A robot's head has a hollow hood behind its left ear, open to the front at the seam between the rear and front head shells. This part closes the opening and shows as a grey ear.

Datum: the ear's centre height, the seam plane, and distances from the head's upright axis.

- Hood, inside: 33.6 mm at the centre, about 31.2 at 6 above or below. Its mouth runs out at the head's skin, about 9.6 above the centre and 8 below.
- Head skin: 30.3 at the centre, 29.3 at 6 above, 30.0 at 6 below.
- The front shell's edge ends at the seam, from the skin inward. Its tongue, 1.2 long, begins 1.05 under the skin.
- A web inside the hood lies 1.55 behind the seam.
- The part goes in from the front before the shells close, without tools or glue, and must not rattle or come out.
- 60,000 a year.

With glue ruled out, the shells themselves have to hold the pod. I give it a plug in the hood's mouth, 17.6 mm high and 1.5 deep. The plug reaches 0.97 mm under the head's skin, so the front shell's edge closes over that strip, while the web backs the plug from behind. It is 0.05 mm thinner than the room between them and clears the tongue by 0.08.

Left free, those 0.05 mm would let the pod rattle. So the plug's back has an upright crush rib across the web, 29.8 mm from the head's axis, 3 long, 0.4 wide and 0.2 high; the web crushes it by 0.15 and so presses the plug onto the front shell's edge. The plug reaches 9.6 above the centre and 8 below, as far as the mouth runs. At 7.6 each way it would leave a slit open, about 1.1 mm wide and 2 high above it and 0.3 by 0.4 below.

In front of the plug stands the visible face, 12 mm high and 1 mm proud of the seam. It keeps 0.1 mm off the head's skin, so the front shell slides past it when the head is closed.

It is a small crescent in its own colour, so it is moulded in grey ABS. The gate is on the plug's upper end, which stays inside the hood.

CAD program (FreeCAD, mm):

```python
"""Left ear pod. The ear's centre lies at z = 14.6, the seam at y = 0 with the front toward -y, and the head's upright axis at x = 0."""

import FreeCAD as App
import Part
from FreeCAD import Vector

PLAY = 0.1
LIP_DEEP = 1.05
HEAD = ((0, -9.4), (6.5, -9), (12.5, -7.9), (19.5, -5.5), (25.1, -1.5), (28.5, 3.4), (30, 8.8), (30.3, 14.5), (29.3, 20.5), (27.2, 26.5),
        (24.2, 32), (20.3, 37), (15.3, 41.7), (8.7, 45.4), (0, 47))
EAR_Z = 14.6
EAR_WALL = 1.1
EAR = ((0, 34.7), (3.2, 34), (6.3, 32.3), (9, 30.2), (11.4, 27.8), (13.6, 24.8))  # radius, distance from the middle
POD_Y, POD_T, POD_SPAN, POD_PROUD, POD_FACE_HALF = 0.02, 1.5, (-8, 9.6), 1.0, 6  # the plug spans the hood's mouth, from the ear's centre
POD_RIB_X, POD_RIB_L, POD_RIB_W, POD_RIB_H = 29.8, 3, 0.4, 0.2  # crush rib, behind the strip that the front shell's edge covers


def block(x, y, z):
    """A box between two values on each axis."""
    return Part.makeBox(x[1] - x[0], y[1] - y[0], z[1] - z[0], Vector(x[0], y[0], z[0]))


def spline(points, ways):
    """A cubic spline through the points, with chord lengths as parameters and the two ways as its end derivatives."""
    last = len(points) - 1
    h = [(q - p).Length for p, q in zip(points, points[1:])]
    chords = [(q - p) * (1 / d) for p, q, d in zip(points, points[1:], h)]
    # derivatives at the points that keep the curvature continuous
    m = [ways[0], *chords[1:], ways[1]]
    for _ in range(60):
        for i in range(1, last):
            pull = (chords[i - 1] * 3 - m[i - 1]) * h[i] + (chords[i] * 3 - m[i + 1]) * h[i - 1]
            m[i] = pull * (0.5 / (h[i - 1] + h[i]))
    poles = [points[0], points[0] + m[0] * (h[0] / 3)]
    for i in range(1, last):
        bend = (chords[i] * 6 - m[i] * 4 - m[i + 1] * 2) * (1 / h[i])
        poles.append(points[i] + m[i] * ((h[i] - h[i - 1]) / 3) - bend * (h[i] * h[i - 1] / 6))
    poles += [points[-1] - m[-1] * (h[-1] / 3), points[-1]]
    knots = [0.0]
    for d in h:
        knots.append(knots[-1] + d)
    curve = Part.BSplineCurve()
    curve.buildFromPolesMultsKnots(poles, [4] + [1] * (last - 1) + [4], knots, False, 3)
    return curve


def inset(curve, by, count):
    """Points that lie inside a curve in the XZ plane."""
    points = []
    for k in range(count + 1):
        point, way = curve.getD1(curve.parameterAtDistance(curve.length() * k / count, 0.0))
        way.normalize()
        points.append(point + Vector(0, -1, 0).cross(way) * by)
    return points


def meridian(outline, depth):
    """Half of the body's section, out to that depth."""
    ways = [Vector(1, 0, 0), Vector(-1, 0, 0)]
    points = inset(spline([Vector(x, 0, z) for x, z in outline], ways), depth, 36)
    a, b = points[0], points[-1]
    return Part.Face(Part.Wire([spline(points, ways).toShape(), Part.makeLine(b, a)]))


def ear_section(depth):
    """Half of the ear's section, depth under its skin."""
    ways = [Vector(0, 0, 1), Vector(-0.85, 0, 0.55)]
    points = inset(spline([Vector(d, 0, EAR_Z + r) for r, d in EAR], ways), depth, 12)
    a, b = points[0], points[-1]
    sides = Part.makePolygon([b, Vector(b.x, 0, EAR_Z), a])
    return Part.Face(Part.Wire([spline(points, ways).toShape(), *sides.Edges]))


def make_left_ear_pod():
    """A plug in the hood's mouth, with a face that stands out beside the front shell."""
    def crescent(hood, head, span, y, length):
        half = ear_section(hood).translated(Vector(0, y, 0)).extrude(Vector(0, length, 0))
        prism = half.fuse(half.mirror(Vector(0, 0, EAR_Z), Vector(0, 0, 1))).removeSplitter()
        body = meridian(HEAD, head).translated(Vector(0, -5, 0)).extrude(Vector(0, 10, 0))
        return prism.cut(body).common(block((0, 40), (-5, 5), (EAR_Z + span[0], EAR_Z + span[1])))

    plug = crescent(EAR_WALL + 0.2, LIP_DEEP - 0.08, POD_SPAN, POD_Y, POD_T)
    face = crescent(EAR_WALL + 0.3, -PLAY, (-POD_FACE_HALF, POD_FACE_HALF), POD_Y, -POD_PROUD)
    # the hood's web crushes this rib and presses the plug forward
    rib = block((POD_RIB_X - POD_RIB_W / 2, POD_RIB_X + POD_RIB_W / 2), (POD_Y + POD_T, POD_Y + POD_T + POD_RIB_H), (EAR_Z - POD_RIB_L / 2, EAR_Z + POD_RIB_L / 2))
    return plug.fuse(face).fuse(rib).removeSplitter()


result = make_left_ear_pod()
Part.show(result)
```
